- Job: the rounded front cap of a side housing on a delivery robot. It covers an upright depth camera and lets it see ahead.
- Datum: the floor under the drive axle's middle; x aft, y out to the left, z up, mm.
- Camera: 90 mm high, 25 mm wide, front face at x -159, centre at y 247.5, z 267. Its lenses lie up to 32 mm above and below the centre; the view is 87° high and 58° wide.
- Housing: outer faces at y 280 and x -168 meet in a 35 mm radius; another wall closes the inner side at y 230. The parting line in side view runs (x, z) -114, 220; -118, 265; -135, 296; -158, 314, then forward. An open slot through the outer wall widens its lower part, in both pieces; its corners are -114, 223; -106, 223; -113, 254; -118, 267; -120, 255.
- Bulkhead behind: front face at x -126, with holes for 2.9 mm tapping screws from behind at (y, z) 270, 236 and 270, 270.
- Indoor knocks only; 100 a year.

A doubly curved cap at 100 a year does not pay for a mould, so it is printed in PA12 powder and painted. The wall is 3 mm.

The camera looks through an upright slot, 86 x 22 mm. Its front stands 9 mm behind the cap's outer face. At half of 87° the view of a lens 32 mm off centre reaches 32 + 8.5 = 40.5 mm there, inside the slot's 43 mm. The slot leaves 4 mm of wall below and above.

Two 8 mm bosses, 12 mm long, reach back to the bulkhead, each tied to the side wall by a 4 mm web. Their 2.3 mm pilot holes take the tapping screws directly. The screws come from behind, so none shows from the front; the lower head can be seen aslant from aft, through the open slot.

The part in CadQuery (millimetres):

```python
"""Left pod nose. Here y runs to the right, so the part lies at negative y: it is drawn as its right twin and then mirrored."""

import math
import cadquery as cq

POD_IN, POD_OUT, POD_Z0, POD_Z1, POD_WALL = 230, 280, 220, 354, 3
POD_NOSE_X, POD_NOSE_R, POD_SHOULDER_R = -168, 35, 17
POD_FLANK_X = -50
POD_BROW_X, POD_BROW_R = -75, 130
NOSE_SEAM = ((-114, POD_Z0), (-118, 265), (-135, 296), (-158, 314), (POD_NOSE_X - 5, 314))
NOSE_SLOT = ((-114, 223), (-106, 223), (-113, 254), (-118, 267), (-120, 255))
NOSE_SCREWS = ((270, 236), (270, 270))  # y and z
CAMERA_Y = 247.5
CAMERA_Z = 267
BULKHEAD_X, CAMERA_WINDOW = -126, (86, 22)  # the window clears the camera's view of 87 x 58 degrees


def polar(centre, radius, angle):
    return centre[0] + radius * math.cos(math.radians(angle)), centre[1] + radius * math.sin(math.radians(angle))


def across(points, y0=POD_IN, y1=POD_OUT + 20):
    """A side view (x, z) drawn out across the pod."""
    return cq.Workplane("XZ", origin=(0, y0, 0)).polyline(points).close().extrude(y0 - y1)


def pod_crown(inset=0):
    """All that lies under the pod's top line, from the nose to the top of the brow."""
    top, low = POD_Z1 - inset, POD_Z0 - 20
    centre, radius = (POD_BROW_X, POD_Z1 - POD_BROW_R), POD_BROW_R - inset
    brow = polar(centre, radius, 150)
    return (
        cq.Workplane("XZ")
        .moveTo(*brow)
        .threePointArc(polar(centre, radius, 120), (POD_BROW_X, top))
        .lineTo(POD_BROW_X, low)
        .lineTo(brow[0], low)
        .close()
        .extrude(-(POD_OUT + 20))
    )


def pod_body(inset=0):
    """The front of the pod's skin, or the room so far inside it; it runs on past the inner face and the lower edge."""
    out, nose, back = POD_OUT - inset, POD_NOSE_X + inset, POD_IN - 10 - inset
    radius = POD_NOSE_R - inset
    body = (
        cq.Workplane("XY", origin=(0, 0, POD_Z0 - 5 - inset))
        .moveTo(POD_FLANK_X, back)
        .lineTo(nose, back)
        .lineTo(nose, out - radius)
        .tangentArcPoint((nose + radius, out), relative=False)
        .lineTo(POD_FLANK_X, out)
        .close()
        .extrude(200)
        .intersect(pod_crown(inset))
    )
    return (
        body.edges()
        .filter(
            lambda e: e.BoundingBox().zmin > POD_Z0 + 50
            and e.Center().y > back + 1
            and e.Center().x < POD_BROW_X - 1
        )
        .fillet(POD_SHOULDER_R - inset)
    )


def make_right_pod_nose():
    nose = (
        pod_body()
        .cut(pod_body(POD_WALL))
        .intersect(across([*NOSE_SEAM, (POD_NOSE_X - 5, POD_Z0)]))
        .cut(across(NOSE_SLOT, POD_OUT - 10))
    )
    window = (  # camera window
        cq.Workplane("YZ", origin=(POD_NOSE_X, 0, 0))
        .center(CAMERA_Y, CAMERA_Z)
        .slot2D(*CAMERA_WINDOW, angle=90)
        .extrude(12)
    )
    bulkhead = cq.Workplane("YZ", origin=(BULKHEAD_X, 0, 0))
    posts = bulkhead.pushPoints(NOSE_SCREWS).circle(4).extrude(-12)
    ribs = bulkhead.pushPoints([(y + 4, z) for y, z in NOSE_SCREWS]).rect(8, 4).extrude(-12)
    holes = bulkhead.pushPoints(NOSE_SCREWS).circle(2.3 / 2).extrude(-10.5)
    return nose.cut(window).union(posts).union(ribs).cut(holes)


result = make_right_pod_nose().mirror("XZ")
```
